This is the lower half of the knock-proof cover round a float's 330 mm glass sphere. Datum: the sphere's centre, z up, azimuth from +x toward +y.

- The upper half meets it at z = 0 on a flange 382 mm across, with M6 bolts on a 368 mm circle at 69, 159, 249 and 339 degrees.
- Four cushions, 5 mm thick, sit on the glass 35 degrees below the equator.
- Two upright rubber keys, 11.6 mm thick, stand 128 mm from the axis at 70 and 155 degrees and stop the sphere turning.
- A bladder 186 mm across must pass through the bottom.
- A keel ring slides on from below: bores 209.5 mm up to z = -157.5 and 212.5 up to its top at -141. 3.5 mm tapping screws enter radially at z = -149 and -166, azimuths 0, 45, 80, 135, 180, 225, 270 and 315.
- In a 2 g jolt on deck, the ring carries up to 530 N.
- It floods and drains freely in seawater. 80 a year.

Eighty a year pays for a forming plug but not for an injection tool, so I vacuum form it from LDPE, which is tough and nearly weightless in water. The wall is 6 mm and the outside radius 175. That leaves 4 mm over the glass, so the 5 mm cushions are squeezed by 1.

Below the bowl a collar with 6 degrees of draft runs down to z = -177. A formed taper can't locate the ring, so two lands are milled on it, 209 and 212 mm across, each with 0.5 mm of play. They end in a shoulder at z = -141 that takes the 530 N. Two steps follow the taper and leave about 3.7 mm of wall; a single 209 mm land would cut deeper at the top.

The 188 mm opening passes the bladder with 1 mm all round. The keys stand in 12 mm holes. Eight countersunk 8 mm holes flood the shell, and there is one slot of 68 x 5 mm. The screws' pilot holes are 2.6 mm.

The part in OpenSCAD (millimetres):

```openscad
// Lower shell.

$fn = 96;
SHELL_FN = 240;  // for the large radii
eps = 0.01;

CLEAR = 6.6;  // M6
SHELL_R = 175;
SHELL_WALL = 6;
FLANGE_R = 191;
FLANGE_ROOT = 2;
COLLAR_R = 104.5;
COLLAR_H = 177;
COLLAR_DRAFT = 6;
COLLAR_ROOT = 6;
COLLAR_CROWN = 9;
LOWER_OPENING = 188;
BOLT_R = 184;
BOLT_AZ = [69, 159, 249, 339];
FLOOD_D = 8;
FLOOD_RIM = 10;
FLOOD_EL = -22;
FLOOD_AZ = [0:45:315];
SLOT_AZ = 242;
SLOT_EL = -30.5;
SLOT_L = 68;
SLOT_W = 5;
PEG_AZ = [70, 155];
PEG_R = 128;
PEG_HOLE = 12;
COWL_R = 122;
COWL_SEAT = 234;
COWL_ROWS_H = [-149, -166];
COWL_SCREW = [3.5, 22];
COWL_PILOT = 2.6;
COWL_AZ = [0, 45, 80, 135, 180, 225, 270, 315];  // the pair at the back is out of step, so that the keel fits one way only
RING_TOP_H = -141;
// milled on the lower collar, one for each row of screws, up to a shoulder for the ring
COLLAR_LANDS = [209, 212];
COLLAR_STEP_H = -157;
COLLAR_SEATS = [[COLLAR_LANDS[0], COLLAR_STEP_H], [COLLAR_LANDS[1], RING_TOP_H]];

// Centres of the section's fillets, shared by the outside and the inside of the wall
collar_reach = (COLLAR_R + COLLAR_H * tan(COLLAR_DRAFT)) * cos(COLLAR_DRAFT);  // from the origin square to the drafted side
flange_root_el = asin((SHELL_WALL + FLANGE_ROOT) / (SHELL_R + FLANGE_ROOT));
collar_root_el = COLLAR_DRAFT + acos((collar_reach + COLLAR_ROOT) / (SHELL_R + COLLAR_ROOT));
flange_root = polar(SHELL_R + FLANGE_ROOT, flange_root_el);
collar_root = polar(SHELL_R + COLLAR_ROOT, collar_root_el);
crown_h = COLLAR_H - COLLAR_CROWN;
collar_crown = [(collar_reach - COLLAR_CROWN - crown_h * sin(COLLAR_DRAFT)) / cos(COLLAR_DRAFT), crown_h];

function polar(r, azimuth) = r * [cos(azimuth), sin(azimuth)];

function arc(centre, r, from, to, steps = 8) =
    [for (i = [0:steps]) centre + polar(r, from + (to - from) * i / steps)];

// A shell half's outside, or a line inset from it, from the flange's rim to the opening.
function shell_outline(inset, steps = 24) = concat(
    [[FLANGE_R, SHELL_WALL - inset]],
    arc(flange_root, FLANGE_ROOT + inset, 270, 180 + flange_root_el),
    [for (i = [1:steps - 1])
        polar(SHELL_R - inset, flange_root_el + (collar_root_el - flange_root_el) * i / steps)],
    arc(collar_root, COLLAR_ROOT + inset, 180 + collar_root_el, 180 + COLLAR_DRAFT),
    arc(collar_crown, COLLAR_CROWN - inset, COLLAR_DRAFT, 90),
    [[LOWER_OPENING / 2, COLLAR_H - inset]]
);

// Half the section of the shell.
module shell_section() {
    outside = shell_outline(0);
    inside = shell_outline(SHELL_WALL);
    difference() {
        mirror([0, 1])
            polygon(concat(outside, [for (i = [len(inside) - 1:-1:0]) inside[i]]));
        for (seat = COLLAR_SEATS)
            translate([seat[0] / 2, -COLLAR_H - eps])
                square([(COWL_SEAT - seat[0]) / 2, COLLAR_H + seat[1] + eps]);
    }
}

// A place at r from the point h on the hull's axis, with z pointing outward and x level.
module facing(azimuth, elevation, r, h = 0) {
    translate([0, 0, h])
        rotate([0, -elevation, azimuth])
            translate([r, 0, 0])
                rotate([90, 0, 90])
                    children();
}

module upright_hole(r, azimuth, d) {
    rotate([0, 0, azimuth])
        translate([r, 0, -COLLAR_H - eps])
            cylinder(d = d, h = COLLAR_H + 2 * eps);
}

module flood_hole() {
    sink = (FLOOD_RIM - FLOOD_D) / 2;
    rotate_extrude()
        polygon([
            [0, -2 * SHELL_WALL],
            [FLOOD_D / 2, -2 * SHELL_WALL],
            [FLOOD_D / 2, -sink],
            [FLOOD_RIM / 2 + eps, eps],
            [0, eps]
        ]);
}

module slot() {
    translate([0, 0, -2 * SHELL_WALL])
        linear_extrude(2 * SHELL_WALL + eps)
            hull()
                for (side = [-1, 1])
                    translate([0, side * (SLOT_L - SLOT_W) / 2])
                        circle(d = SLOT_W);
}

difference() {
    rotate_extrude($fn = SHELL_FN)
        shell_section();

    for (azimuth = BOLT_AZ)
        upright_hole(BOLT_R, azimuth, CLEAR);

    for (azimuth = PEG_AZ)
        upright_hole(PEG_R, azimuth, PEG_HOLE);

    for (azimuth = FLOOD_AZ)
        facing(azimuth, FLOOD_EL, SHELL_R)
            flood_hole();

    for (h = COWL_ROWS_H, azimuth = COWL_AZ)
        facing(azimuth, 0, COWL_R, h)
            translate([0, 0, -COWL_SCREW[1] - SHELL_WALL])
                cylinder(d = COWL_PILOT, h = COWL_SCREW[1] + SHELL_WALL, $fn = 48);

    facing(SLOT_AZ, SLOT_EL, SHELL_R)
        slot();
}
```
